A small RC servo is closed from below by this piece, which also takes the heads of the long screws that clamp the whole case. Datum: middle of the underside, z up, lead toward +y; all in mm.

- Case outline 40.5 x 20.2, seam at z 2.8.
- The body above is open 18 x 38.5, with columns 4.0 across round the screws.
- Four screws on 15.3 x 35.8: 2 across, heads 3.2 x 1.2, bearing at z 1.4. Nothing may stand below z 0.
- Circuit board 16.2 wide from y -14.9 to 14.9, with a tongue 9.6 wide on to y -17.8; underside at z 2.7, with small parts hanging below it. It is soldered to parts above and must not be strained, but should be caught if pushed down.
- Rubber grommet at the +y end, centre z 2.7: neck 6.4 x 3, to be squeezed to 6 x 2.6; inner flange 8 wide, 1 thick.
- Dry use, no seal. 100,000 a year.

ABS, injection moulded and parted at the seam. The floor is 1.1 mm thick, which leaves 1.6 mm under the board for its parts.

A lip of 17.8 x 38.3 mm rises 0.6 mm into the body with 0.1 mm a side. It locates the base and makes a stepped seam, enough for dry use, and it is cut away at the four screw columns. Each screw sits in a 3.4 mm recess, so its head ends 0.2 mm above the underside, and a 5.2 mm boss carries the clamping force up to the seam.

Four ledges stop at z 2.5, 0.2 mm short of the board: they catch it without loading its solder joints. The end wall has the lower half of the grommet's notch, down to z 1.4, and behind it a pocket 8.2 mm wide for the flange. Closing the base does the squeezing.

The model, in build123d:

```python
"""Base."""

from build123d import *

CASE_W, CASE_L, CASE_R = 20.2, 40.5, 1.5
MIDDLE_W = 20.0
DRAFT = 0.6
EASE = 0.1  # draft on the diameter of a short boss or bore
COVE = 0.4  # inside corners
WALL = 1.0
SEAM_LOW = 2.8
LIP_PLAY = 0.1  # a side, at the base's seam
LEAD_IN = 0.3
DECK_UNDER = 20.5
SCREW_X, SCREW_Y = 15.3, 35.8
SCREW_SEAT_Z = 1.4
SCREW_RECESS = 3.4
SCREW_HOLE = 2.2
COLUMN_D = 4.4
BASE_BOSS_D = 5.2
FLOOR, LIP_T, LIP_Z = 1.1, 0.6, 3.4
BASE_EDGE = 0.4
LEDGE_W, LEDGE_L, LEDGE_YS, LEDGE_GAP = 0.9, 2.0, (-13.8, 7.5), 0.2  # they catch the board, which is soldered to motor and potentiometer
MOTOR_L = 16.0
MOTOR_GAP = 1.0
BOARD_T = 0.8
BOARD_Z = DECK_UNDER - MOTOR_L - MOTOR_GAP - BOARD_T
LEAD_Z = 2.7  # astride the base's seam: so low, the servo tilts into its cut-out, lead first, in a tray up to 3 thick
NOTCH_W, NOTCH_H = 6.0, 2.6
FLANGE_W, FLANGE_T = 8.0, 1.0
FROM_FLOOR = (Align.CENTER, Align.CENTER, Align.MIN)
CORNERS = [(sx * SCREW_X / 2, sy * SCREW_Y / 2) for sx in (-1, 1) for sy in (-1, 1)]


def level(z):
    return Plane.XY.offset(z)


def turned(*points, y=0):
    """A solid about the upright axis at y, through (diameter, z) points from the bottom up."""
    with BuildPart() as solid:
        with BuildSketch(Plane.XZ.offset(-y)):
            Polygon((0, points[0][1]), *[(d / 2, z) for d, z in points], (0, points[-1][1]), align=None)
        revolve(axis=Axis((0, y, 0), (0, 0, 1)))
    return solid.part


def grommet_notch(way, out_to):
    """Through the end wall at +y: the half above the seam (way 1) or below it (-1)."""
    inside, end = CASE_L / 2 - 2 * WALL, LEAD_Z + way * NOTCH_H / 2
    with BuildPart() as notch:
        with BuildSketch(Plane.XZ.offset(-inside)):
            Polygon(*[(-(NOTCH_W + EASE) / 2, SEAM_LOW), ((NOTCH_W + EASE) / 2, SEAM_LOW), (NOTCH_W / 2, end), (-NOTCH_W / 2, end)][::way], align=None)
        extrude(amount=inside - out_to)
    return notch.part


lip_w, lip_l = MIDDLE_W - 2 * (WALL + LIP_PLAY), CASE_L - 2 * (WALL + LIP_PLAY)
with BuildPart() as base:
    with BuildSketch(level(SEAM_LOW).reverse()):
        RectangleRounded(CASE_W, CASE_L, CASE_R)
    extrude(amount=SEAM_LOW, taper=1)
    fillet(base.edges().group_by(Axis.Z)[0], BASE_EDGE)
    with BuildPart(mode=Mode.ADD) as lip:  # enters the body above
        with BuildSketch(level(SEAM_LOW)):
            RectangleRounded(lip_w, lip_l, CASE_R - WALL / 2)
        extrude(amount=LIP_Z - SEAM_LOW)
        chamfer(lip.edges().group_by(Axis.Z)[-1], LEAD_IN)
        with Locations(*[(x, y, SEAM_LOW) for x, y in CORNERS]):
            Box(COLUMN_D, COLUMN_D, LIP_Z, align=FROM_FLOOR, mode=Mode.SUBTRACT)
    with BuildPart(mode=Mode.SUBTRACT) as room:  # the room under the board
        with BuildSketch(level(FLOOR)):
            Rectangle(lip_w - 2 * LIP_T, lip_l - 2 * LIP_T)
        extrude(amount=LIP_Z - FLOOR, taper=-DRAFT)
        fillet(room.edges().group_by(Axis.Z)[0], COVE)
        with Locations(*[(x, y, FLOOR) for x, y in CORNERS]):
            Cone(BASE_BOSS_D / 2, (BASE_BOSS_D - EASE) / 2, SEAM_LOW - FLOOR, align=FROM_FLOOR, mode=Mode.SUBTRACT)
        with Locations(*[(0, y, FLOOR) for y in LEDGE_YS]):
            with GridLocations(lip_w - 2 * LIP_T, 0, 2, 1):
                Box(2 * LEDGE_W, LEDGE_L, BOARD_Z - LEDGE_GAP - FLOOR, align=FROM_FLOOR, mode=Mode.SUBTRACT)
    with Locations((0, lip_l / 2, FLOOR)):  # room for the grommet's inner flange
        Box(FLANGE_W + 2 * EASE, FLANGE_T + EASE, LIP_Z, align=(Align.CENTER, Align.MAX, Align.MIN), mode=Mode.SUBTRACT)
    add(grommet_notch(-1, CASE_L / 2 + WALL), mode=Mode.SUBTRACT)
    with Locations(*CORNERS):
        add(turned((SCREW_RECESS + EASE / 2, 0), (SCREW_RECESS, SCREW_SEAT_Z), (SCREW_HOLE, SCREW_SEAT_Z), (SCREW_HOLE + EASE, SEAM_LOW)), mode=Mode.SUBTRACT)

result = base.part
```
